A robot's pedestal is open underneath, and its controller is put in from there. Wanted: the floor that carries the controller and shuts the opening. One per robot, 1,000 a year.

- The foot has a recess 86.4 mm round and 3.5 deep, round a 70 mm opening. M3 threads lie on a 78 mm circle at 50°, 140°, 230° and 320°.
- A foam ring in the recess, 1.5 mm free, must be pressed to 1.
- The foot stands flat on a table; nothing may reach below it.
- On top, from the centre: M3 spacers for the boards at (±23, ±16), and a braking resistor with fixing holes at (±24, 0).
- The resistor gives off 500 J in a hard stop and has no other way to shed heat quickly.
- The floor is handled with the boards already on it.

Recess and foam leave 3.5 − 1 = 2.5 mm for the floor. Sheet of 2.28 mm fits and stays 0.2 mm above the table.

Heat decides for aluminium. An 86 mm disc of 5052 weighs about 35 g and takes up 32 J per degree, so a 500 J stop warms it by some 16 °C. A plastic floor would leave that heat in the resistor.

The disc is laser-cut, then countersunk in a jig. The cones for the four M3 screws are 1.7 mm deep, so their heads lie flush and 0.6 mm is left under them. At 39 mm radius they come within 0.6 mm of the edge, which is enough for screws that only squeeze foam and carry boards.

Boards and resistor need threads standing up, and no head may show below. Six plain 3 mm holes therefore take studs pressed in flush from underneath.

The part in OpenSCAD (millimetres):

```openscad
/* Bottom plate. */

$fn = 96;
eps = 0.01;

CLEARANCE = 3.4;     // for M3
COUNTERSINK = 2.24;  // times the thread's diameter
SHEET = 2.28;

function polar(radius, angle) = [radius * cos(angle), radius * sin(angle)];

function circle_of(pcd, count, start = 0) =
    [for (k = [0 : count - 1]) polar(pcd / 2, start + k * 360 / count)];

FLOOR_D = 86;
FLOOR_SCREW = 3;
FLOOR_SCREWS = circle_of(78, 4, 50);
POST_SCREW = 3;
POSTS = [for (x = [-23, 23], y = [-16, 16]) [x, y]];
RESISTOR_STUDS = circle_of(48, 2);

module holes(points) {
    for (point = points)
        translate(point)
            children();
}

module plain(d, depth) {
    translate([0, 0, -eps])
        cylinder(h = depth + 2 * eps, d = d);
}

// A clearance hole up from z = 0, with a 90 degree seat there for the head.
module countersunk(d, depth) {
    mouth = COUNTERSINK * d;
    cone = (mouth - CLEARANCE) / 2;
    rotate_extrude()
        polygon([
            [0, -eps],
            [mouth / 2, -eps],
            [mouth / 2, 0],
            [CLEARANCE / 2, cone],
            [CLEARANCE / 2, depth + eps],
            [0, depth + eps]
        ]);
}

module bottom_plate() {
    difference() {
        cylinder(h = SHEET, d = FLOOR_D, $fn = 360);
        holes(FLOOR_SCREWS) countersunk(FLOOR_SCREW, SHEET);
        holes(concat(POSTS, RESISTOR_STUDS)) plain(POST_SCREW, SHEET);
    }
}

bottom_plate();
```
